Two rubber splice holders are fixed to the floor of each fibre tray, and this part joins one of them to it. With 20,000 trays that makes 40,000 a year.

The holder is EPDM. Its underside is a parallelogram: two edges 34.6 mm long, 19 mm apart, and two ends slanting 25° from square. Seen from above with the long edges level, the far one lies 8.9 mm further left than the near one. The floor is flat, powder-coated aluminium. Take the centre of the holder's underside as datum for both faces. The joint may raise the holder by 0.4 mm at most, because the cover is close above.

Technicians press splices into the holder and pull them out again, with up to 20 N upward. Bare fibres lie on the floor around it and must not stick to anything. The air is damp, from −20 to 70 °C.

EPDM is hard to glue, and a wet adhesive would squeeze out where fibres lie. I use double-sided acrylic foam tape made for rubber seals. One face is heat-bonded to the holder, and the other sticks to the painted floor under pressure. At 0.25 mm it stays inside the height allowed, and the foam takes up small unevenness.

The pad follows the holder's parallelogram but stops 0.3 mm short of every edge, so that no adhesive is exposed. That leaves 34.0 × 18.4 mm, about 625 mm². Spread evenly, a 20 N pull would be 0.03 N/mm², but it comes through one slot of soft rubber. Over that slot's share of the pad, 4.8 × 20.3 mm or about 97 mm², it is 0.2 N/mm². That is no longer a light load for such a tape, so a 20 N pull at one slot at 70 °C is still to be tested, and so is peel at the corners in damp heat.

A steel-rule die cuts it from the roll. The corners are rounded to 1 mm, which suits the bent rule and gives peel no sharp point to start from.

The model, in CadQuery:

```python
"""Adhesive pad, seen from above. The origin is on the tray's floor; the centre of the holder's underside is at z = PAD_T."""

from math import cos, radians, tan
import cadquery as cq

HOLDER_W = 19
HOLDER_SLANT = 25
SLOTS, SLOT_PITCH = 6, 4.8
SIDE_GROOVED, SIDE_PLAIN = 1.6, 1  # beyond the middle of the outer ribs
PAD_T, PAD_INSET, PAD_R = 0.25, 0.3, 1  # double-sided foam tape
HOLDER_L = SLOTS * SLOT_PITCH + SIDE_GROOVED + SIDE_PLAIN  # across the slots


def pad_corners():
    """The holder's underside, less the inset."""
    x, y = (HOLDER_L / 2 - PAD_INSET) / cos(radians(HOLDER_SLANT)), HOLDER_W / 2 - PAD_INSET
    shift = y * tan(radians(HOLDER_SLANT))
    return [(shift - x, -y), (shift + x, -y), (x - shift, y), (-x - shift, y)]


pad = (
    cq.Workplane("XY")
    .polyline(pad_corners())
    .close()
    .extrude(PAD_T)
    .edges("|Z")
    .fillet(PAD_R)
)

result = pad
```
